A small rib is wanted for the top of a drone's tail fin, just below the fitting that joins fin and tailplane. There is one in each of two fins, so 100 a year, and it should fit both.

Take the fin's leading edge at the rib's upper face as datum, y aft. The edge runs forward by 18° on its way down. The section there is symmetrical, about 25 thick, with the rudder's hinge line at y 134. The skins are 1 mm thick and are bonded to the rib.

The fin's spar, a 12 mm tube, passes at y 35 and slopes by 9° fore and aft. A rear web, 4 mm thick, slopes by 6° the same way and has its front face at y 119, with a slot 6.2 high on the centre line. Leads for the elevator servo, 2.4 wide, run up the fin at y 70.

The air load on this rib is about 20 N.

With 20 N to carry, the rib is there for shape and for locating things. I cut it by laser from 4 mm plywood and seal it. The section has no camber, so the same piece serves the port and the starboard fin.

At its upper face the rim stands 1.15 inside the fin's surface: the skin and 0.15 of glue. The edge is cut square while the fin's nose runs forward, so at the nose of the lower face the gap for glue is nearly 1.5, and is filled with thickened epoxy. At the back a tab, 6 high and nearly 4 long, keys into the rear web, which centres the rib and sets the height of its back end. It doesn't surely set the rib square: web and spar both slope, and their slots hold the rib to within 2° only while the web is in its place. A web just 0.4 too far aft lets the rib swing by 6°, which lifts its nose by about 12. A jig must hold it square to the fin's length while the glue sets.

The spar crosses at an angle, and a round hole would bind. The opening is therefore a slot, 12.2 high and 13 long.

A 13 mm hole at y 70 passes the servo leads with room to spare, and takes out some weight too. About 4.5 of wood is left above and below it, and 22 between it and the spar.

CAD program (CadQuery, mm):

```python
"""Upper fin rib, lying flat: x aft, y across the fin, z down the fin from the rib's upper face. x counts from the drone's nose; the fin's leading edge, the brief's datum, is at x 2365.8."""

import math
import cadquery as cq

BOND = 0.15  # glue line
THIN_PLY = 4
FLAP, HEEL = 55, 8  # chord behind the hinge line; half thickness there
SKIN, SKIN_END = 1, 6  # the skins end this far ahead of the hinge line
REAR_SPAR_AT = 10  # its aft face, ahead of the hinge line
BOOM_Z = 478
TAIL_Z = 838
FIN_CANT = 28
CORNER_R = 50
CORNER_RUN = 15
FIN_STUB = 40
CORNER_TANGENT = CORNER_R * math.tan(math.radians(90 - FIN_CANT) / 2)
FIN_REACH = (TAIL_Z - BOOM_Z) / math.cos(math.radians(FIN_CANT)) - CORNER_TANGENT - CORNER_RUN  # from the corner to the boom's axis

# The fin is a straight-tapered lifting surface. Each pair holds at its two ends.
FIN_LENGTH = round(FIN_REACH) - FIN_STUB
FIN_NOSE = (2373, 2268)
FIN_HINGE = (2502, 2467)
FIN_THICK = (0.135, 0.1)
RIB_TAB = 6
TAIL_SPAR_D = 12
FIN_SPAR = (2405, 2352)
FIN_RIBS = (22, 296)


def between(pair, share):
    return pair[0] + (pair[1] - pair[0]) * share


def aerofoil(chord, thick, inset, stop):
    """Points along the upper surface, from the leading edge to stop ahead of the trailing edge."""
    box, count = chord - FLAP, 14

    def naca(y):
        s = y / chord
        return 5 * thick * chord * (0.2969 * s ** 0.5 - 0.126 * s - 0.3516 * s ** 2 + 0.2843 * s ** 3 - 0.1015 * s ** 4)

    def point(t):
        y = (chord - stop) * t * t
        half = naca(y) + (HEEL - naca(box)) * (y / box) ** 3
        return cq.Vector(y + 0.06 * half * (1 - t) ** 2, half)  # with draft at the nose

    points = [cq.Vector(inset, 0)]
    for k in range(1, count + 1):
        here = point(k / count)
        way = (here - point(k / count - 1e-4)).normalized()
        if k < count:
            points.append(cq.Vector(here.x + inset * way.y, here.y - inset * way.x))
        else:
            points.append(cq.Vector(here.x, here.y - inset / way.x))
    return points


def surface(x, inset):
    """Points along the fin's upper surface at x."""
    ends = [
        [cq.Vector(nose, 0) + p for p in aerofoil(hinge + FLAP - nose, thick, inset, FLAP + SKIN_END)]
        for nose, hinge, thick in zip(FIN_NOSE, FIN_HINGE, FIN_THICK)
    ]
    return [between(pair, x / FIN_LENGTH).toTuple()[:2] for pair in zip(*ends)]


def surface_z(points, parameters, y):
    edge = cq.Edge.makeSpline([cq.Vector(*p) for p in points], parameters=parameters)
    low, high = 0.0, 1.0
    for _ in range(20):
        u = (low + high) / 2
        low, high = (u, high) if edge.positionAt(u).x < y else (low, u)
    return edge.positionAt(u).y


x = FIN_RIBS[0]
thickness = THIN_PLY
lighten = 2436
inset = SKIN + BOND

upper = surface(x, inset)
lower = [(y, -z) for y, z in reversed(upper)]
parameters = [float(k) for k in range(len(upper))]

sweep = abs(FIN_HINGE[1] - FIN_HINGE[0]) / FIN_LENGTH
end = between(FIN_HINGE, (x + thickness) / FIN_LENGTH) - (REAR_SPAR_AT + THIN_PLY) * math.hypot(1, sweep)

# The slot for a swept spar
a, b = between(FIN_SPAR, x / FIN_LENGTH), between(FIN_SPAR, (x + thickness) / FIN_LENGTH)
spar_d = TAIL_SPAR_D + 0.2
slant = round(TAIL_SPAR_D * (math.hypot(thickness, b - a) / thickness - 1) + abs(b - a), 1)
spar_slot = cq.Workplane("XY").center((a + b) / 2, 0).slot2D(spar_d + slant, spar_d).extrude(thickness)

height = 2 * surface_z(upper, parameters, lighten)
lighten_d = round(min(0.66 * height, height - 9))
lighten_hole = cq.Workplane("XY").center(lighten, 0).circle(lighten_d / 2).extrude(thickness)

behind = cq.Workplane("XY").box(50, 100, thickness, centered=(False, True, False)).translate((end, 0, 0))
tab = cq.Workplane("XY").box(2 * THIN_PLY - 0.4, RIB_TAB, thickness, centered=(True, True, False)).translate((end, 0, 0))

result = (
    cq.Workplane("XY")
    .spline(upper, parameters=parameters)
    .lineTo(*lower[0])
    .spline(lower, parameters=parameters)
    .close()
    .extrude(thickness)
    .cut(behind)
    .union(tab)
    .cut(spar_slot)
    .cut(lighten_hole)
)
```
